The hook of an overhead tool balancer has a latch, and this spring keeps it shut.

Datum: the latch's pivot axis; x across the hook, y up.

- Torque on the latch when shut: at least 50 N mm, pressing it outward, toward −x. A finger must still open it easily.
- The latch swings 38° inward from shut.
- The spring sits round a spacer Ø5 mm, 7 mm long, between the hook's lug and the latch's cheek.
- Fixed rest on the hook: near x +3.6, y −5.3 mm.
- Rest on the latch when shut: the inside of its web, which passes x −3.8 at y 14 mm.
- Indoors, dust and oil mist, no upkeep.
- Needed: 20,000 a year.

A torsion spring round the pivot fits the space and pushes directly on the latch. I coil it from 1 mm stainless 301 wire, which needs no coating.

The coil's mean radius is 3.3 mm. That leaves 5.6 mm inside, so it stays free on the 5 mm spacer as it tightens. A little over five turns at 1.05 mm pitch take about 6.4 mm of the 7 mm length.

The stiffness is 190,000 × 1⁴ / (64 × 6.6 × 5.2) = 87 N mm per radian. Fitted with 42° of preload it gives about 60 N mm when shut. Opened by 38° more, it gives about 120 N mm, still easy for a finger. The program draws the spring as it sits with the latch shut. It must be wound with the long leg 42° further out, toward −x; wound as drawn, it would not press on the shut latch at all.

One leg is 5.5 mm long and rests on the hook's shoulder. The other is 14 mm long and lies against the latch's web, far enough from the pivot to keep its contact force below 5 N when shut.

CAD program (CadQuery, mm):

```python
"""Latch spring, drawn as it sits with the latch shut; unloaded, its long leg stands 42 degrees further out, toward -x."""

from math import cos, radians, sin
import cadquery as cq


def polar(r, angle):
    return cq.Vector(r * cos(radians(angle)), r * sin(radians(angle)), 0)


LATCH_WIRE = 1
LATCH_COIL_R = 3.3
LATCH_COIL_PITCH = 1.05
LATCH_COILS = 5
LATCH_LEGS = ((5.5, 155), (14, 90))  # length and heading
LATCH_WRAP = 360 * LATCH_COILS + LATCH_LEGS[0][1] - LATCH_LEGS[1][1]


def latch_spring_line():
    """Clockwise from the leg on the hook's shoulder to the leg on the latch."""
    height = LATCH_COIL_PITCH * LATCH_WRAP / 360
    first, last = (polar(*leg) for leg in LATCH_LEGS)
    start, end = (polar(LATCH_COIL_R, heading + 90) for _, heading in LATCH_LEGS)
    end += cq.Vector(0, 0, height)
    turn = cq.Wire.makeHelix(LATCH_COIL_PITCH, height / LATCH_COILS, LATCH_COIL_R, lefthand=True)
    turns = []
    for k in range(LATCH_COILS):
        angle = LATCH_LEGS[0][1] + 90 - k * LATCH_WRAP / LATCH_COILS
        place = cq.Location((0, 0, k * height / LATCH_COILS), (0, 0, 1), angle)
        turns += turn.moved(place).Edges()
    return [cq.Edge.makeLine(start - first, start), *turns, cq.Edge.makeLine(end, end + last)]


line = cq.Wire.assembleEdges(latch_spring_line())
leg_start = polar(LATCH_COIL_R, LATCH_LEGS[0][1] + 90) - polar(*LATCH_LEGS[0])

result = (
    cq.Workplane(cq.Plane(leg_start, xDir=(0, 0, 1), normal=polar(1, LATCH_LEGS[0][1])))
    .circle(LATCH_WIRE / 2)
    .sweep(line, transition="transformed")
)
```
